The emergency stop button on a delivery robot's nose would stick out too far if it were screwed straight into the 3 mm ABS skin, so it needs a recessed seat behind a 56 mm round hole in that skin. The button fits a 22.3 mm panel hole, clamps with a 29.5 mm collar in front and a 29 mm nut behind, and its 40 mm head rises 39 mm above the panel; it shouldn't stand more than 30 mm proud of the skin. Somebody will hit it with about 200 N, in any weather, and 40 robots a year carry one each.

A floor 14 mm below the skin's outside brings the head down to 39 − 14 = 25 mm proud. The well is as wide as the hole, 56 mm. The head's underside still stands 6 mm in front of the skin, so fingers can grip it all round to twist it free.

I turn it from ABS rod, because it then glues to the ABS skin with solvent or the same adhesive, and 40 a year don't pay for a mould. The wall is 5 mm thick and ends in a flat ring of 56 to 66 mm, which is bonded to the skin's back. A blow pulls on that ring: 200 N over 958 mm² is 0.2 MPa.

The floor is 3 mm thick. Between the collar and the wall, the same blow would bend a 2 mm floor with about 21 MPa if it landed in the middle, roughly half of what ABS stands. On the head's rim, 20 mm off centre, it also tips the button with 200 × 20 = 4,000 N mm, which would add about 37 MPa. That makes 58 MPa where ABS stands about 42, so 2 mm would be too weak. The third millimetre brings this down to 58 × (2/3)² = 26 MPa. The outer corner behind has a 2 mm chamfer.

CAD program (FreeCAD, mm):

```python
"""Stop cup."""

import FreeCAD as App
import Part
from FreeCAD import Vector

WALL = 3
STOP_WELL = 56
STOP_DEPTH = 14


def eased(points):
    """A turned profile (r, z); a third number chamfers that corner."""
    out = []
    for k, (r, z, *cut) in enumerate(points):
        here = Vector(r, 0, z)
        if cut:
            for p in (points[k - 1], points[(k + 1) % len(points)]):
                out.append(here + (Vector(p[0], 0, p[1]) - here).normalize() * cut[0])
        else:
            out.append(here)
    return out


def turn(profile):
    """Revolves a profile about z."""
    points = eased(profile)
    face = Part.Face(Part.makePolygon(points + points[:1]))
    return face.revolve(Vector(0, 0, 0), Vector(0, 0, 1), 360)


STOP_CUP = [(11.15, -STOP_DEPTH), (STOP_WELL / 2, -STOP_DEPTH), (STOP_WELL / 2, -WALL), (STOP_WELL / 2 + 5, -WALL), (STOP_WELL / 2 + 5, -STOP_DEPTH - 3, 2), (11.15, -STOP_DEPTH - 3)]  # 22.3 mm panel hole; the floor takes a blow on the head's rim


def make_stop_cup():
    return turn(STOP_CUP)


result = make_stop_cup()
Part.show(result)
```
